A ball nut pulls a tendon that lies off its axis, and would tilt and jam without a guide. This part slides on a fixed rod beside the screw and keeps the nut square.

- Rod: hardened and ground, 5 mm h6.
- Held in a 7 mm bore through a brass carriage 7 mm thick.
- The tendon pulls up to 140 N at 6.5 mm from the screw's axis.
- Carriage and nut together are 23 mm long. Anything longer shortens the stroke.
- The nut may tilt by 0.1° at most.
- It travels 54 mm at 55 mm/s, back and forth all day.
- 900 a year.

The moment is 140 x 6.5 = 910 N mm, and only length resists it well. A bush no longer than the 7 mm carriage, with 0.03 mm of play, would let the nut tilt 0.25°. At 22 mm the tilt is 0.03 / 22 rad = 0.08°, and the bush still ends within the 23 mm of carriage and nut, so the stroke loses nothing. The ends then press on the rod with about 910 / 22 = 41 N each.

Phosphor bronze wears well on a hardened rod at such edge loads. It is turned as a plain sleeve with a 5.03 mm bore. The outside is 7.03 mm, a press of 0.03 mm in the carriage, and one end has a 0.3 mm chamfer to start it. The press closes the bore a little, so its slide on the rod is checked afterwards. The wall is 1 mm.

The model, in CadQuery:

```python
"""Guide bush. Long and close on its rod, so that the rod takes the tendon's tilting moment: the nut tilts 0.08 degrees at most."""

import cadquery as cq

ROD_D = 5
GUIDE_BUSH_D = 7
GUIDE_BUSH_L = 22
GUIDE_PLAY = 0.03
GUIDE_PRESS = 0.03

result = (
    cq.Workplane("XY")
    .circle((GUIDE_BUSH_D + GUIDE_PRESS) / 2)
    .extrude(GUIDE_BUSH_L)
    .faces(">Z")
    .edges()
    .chamfer(0.3)
    .faces(">Z")
    .workplane()
    .hole(ROD_D + GUIDE_PLAY)
)
```
